A lathe frame stands on eight feet. In each, this part sets the height between a floor pad and the frame. Heights are from the floor, at mid setting.

- Pad: flat top of 48 mm diameter at 44 mm, with an M20 thread 29 mm deep.
- Frame: M20 thread from 77 to 107 mm. A 3 mm washer and an 18 mm high lock nut lie on top of it.
- Range: at least 8 mm up and down, with the nut fully engaged.
- The screw must be held from above while the nut is tightened.
- Room: the frame's pocket ends at 190 mm.
- Load: 9.7 kN downward, when the frame rocks on two feet. The pad's thread must not carry it.
- Coolant reaches the foot.
- 2,400 pieces a year are needed.

A collar between two threads does the main job: it puts the 9.7 kN on the pad's top, so the lower thread only keeps pad and screw together. The collar is 38 mm across and 24 mm high. Its top lies at 68 mm, which leaves 9 mm for lowering the frame.

The lower stud is 25 mm long, 4 mm less than the pad's thread, so the collar seats first. Next to the collar both threads end in a groove 5 mm wide and 16.4 mm in diameter, where the threading tool runs out. The upper groove is the weakest loaded section: 9,700 N / 211 mm² = 46 N/mm², low for C45.

The screw ends 156 mm above the floor. Its last 12 mm carry two flats, 14 mm apart, for a spanner. They begin 16 mm above the nut, so the frame can rise that far before the nut meets them.

All but the flats is turned, from both ends. The finish is blackened.

The part in CadQuery (millimetres):

```python
"""Levelling screw. The collar's underside lies on z = 0."""

import cadquery as cq

FOOT_THREAD, FOOT_TOP, FOOT_COLLAR, FOOT_STUD, FOOT_FLATS, FOOT_RELIEF = 20, 156, (38, 24), 25, (14, 12), (16.4, 5)
PAD_HEIGHT = 44


def groove(inner, outer, z0, z1):
    return cq.Workplane("XY", origin=(0, 0, z0)).circle(outer / 2).circle(inner / 2).extrude(z1 - z0)


FOOT_SCREW_TOP = FOOT_TOP - PAD_HEIGHT


def foot_screw_profile():
    r, collar, high, top = FOOT_THREAD / 2, FOOT_COLLAR[0] / 2, FOOT_COLLAR[1], FOOT_SCREW_TOP
    return [(0, -FOOT_STUD), (r - 2, -FOOT_STUD), (r, 2 - FOOT_STUD), (r, 0), (collar - 0.5, 0), (collar, 0.5), (collar, high - 1), (collar - 1, high), (r, high), (r, top - 2), (r - 2, top), (0, top)]


(root, width), (flats, height) = FOOT_RELIEF, FOOT_FLATS
screw = cq.Workplane("XZ").polyline(foot_screw_profile()).close().revolve(360, (0, 0, 0), (0, 1, 0))
for z in (-width, FOOT_COLLAR[1]):  # thread reliefs
    screw = screw.cut(groove(root, FOOT_THREAD, z, z + width))
screw = screw.cut(  # spanner flats
    cq.Workplane("XY", origin=(0, 0, FOOT_SCREW_TOP - height))
    .pushPoints([(-flats, 0), (flats, 0)])
    .rect(flats, 2 * FOOT_THREAD)
    .extrude(height)
)

result = screw
```
